To change a training robot's handle height, the user pulls up a paddle, and a lever presses the valve pin of a gas spring. 150 levers a year.

Datum: the top of the valve pin, on its axis; all sizes lie in one upright plane.
- The pin is 3 mm thick and must go down at least 1 mm. The spring's 8 mm stud ends 2.5 mm below its top and may serve as a stop.
- The pivot, a 4 mm pin, is 15 mm to the side and 1 mm below.
- The lever lies in a slot 5.4 mm wide in an aluminium head, whose floor is 7.5 mm below the datum. Under the slot, the head's side stands 24 mm from the axis.
- A force sensor lies over the slot, 5.5 mm above the datum. The lever must not touch it.
- It leaves the casing, 40 mm from the axis, by a window 6.4 mm wide, from 6.5 to 17.5 mm below the datum.
- The paddle's middle is 53 mm from the axis. It may be pulled up with 100 N.
- Leaning on the paddle must not press the pin.

Pull up outside, push down inside: a flat rocker does it, with arms of 38 and 15 mm. It is laser cut from 4.76 mm plate, which runs freely in the 5.4 mm slot.

The inner arm is the critical place. It has to fit between the pin and the sensor, and is under 4 mm high where it leaves the boss. At the end of travel its tip lands on the stud, 18 mm from the pivot. 100 N at the paddle is then 211 N there, and bends the arm with 2.5 N m, about 250 MPa. The same small edge meets pin and stud at every use. So I take 42CrMo4, hardened and tempered, and plate it.

From the boss a leg goes down beside the head, and an arm 5.5 mm high leaves through the window. At rest the leg lies against the head's side. Weight on the paddle presses it harder there, and the pin stays free.

The pivot hole is drilled to 4.1 mm.

The model, in CadQuery:

```python
"""Release lever, drawn flat: y is up, z is its thickness, and the paddle's end points to -x.
The datum, the top of the valve pin, lies at x = 0, y = 44.5."""

import cadquery as cq


HEAD_BLOCK_W = 48
RELEASE_TOP = 44.5
LEVER_T = 4.76
LEVER_PIVOT = (-15, 43.5)
LEVER_BOSS_D = 10
LEVER_TIP = 3
LEVER_END = -60
LEVER_ARM = (28, 33.5)
LEVER_LEG = 7
LEVER_HOLE = 4.1


def lever_outline():
    """Its tip lies on the release pin; its leg rests against the head's side."""
    (x, z), r, (low, high), rest = LEVER_PIVOT, LEVER_BOSS_D / 2, LEVER_ARM, -HEAD_BLOCK_W / 2
    points = [
        (LEVER_END, low), (rest, low), (rest, z - r), (x + r - 1, z - r),
        (x + r + 1, RELEASE_TOP), (LEVER_TIP, RELEASE_TOP), (LEVER_TIP, z + r - 1), (x, z + r),
        (rest, z + r - 1), (rest - LEVER_LEG, z), (rest - LEVER_LEG, high), (LEVER_END, high),
    ]
    corners = [p for p in points if LEVER_END < p[0] < 0 and low < p[1] < z + r - 2]
    wire = cq.Wire.makePolygon([cq.Vector(*p) for p in points], close=True)
    rounded = [v for v in wire.Vertices() if any(abs(v.X - px) < 1e-4 and abs(v.Y - py) < 1e-4 for px, py in corners)]
    return wire.fillet2D(1, rounded)


result = (
    cq.Workplane("XY")
    .newObject([lever_outline()])
    .toPending()
    .extrude(LEVER_T)
    .cut(cq.Workplane("XY").center(*LEVER_PIVOT).circle(LEVER_HOLE / 2).extrude(LEVER_T))
)
```
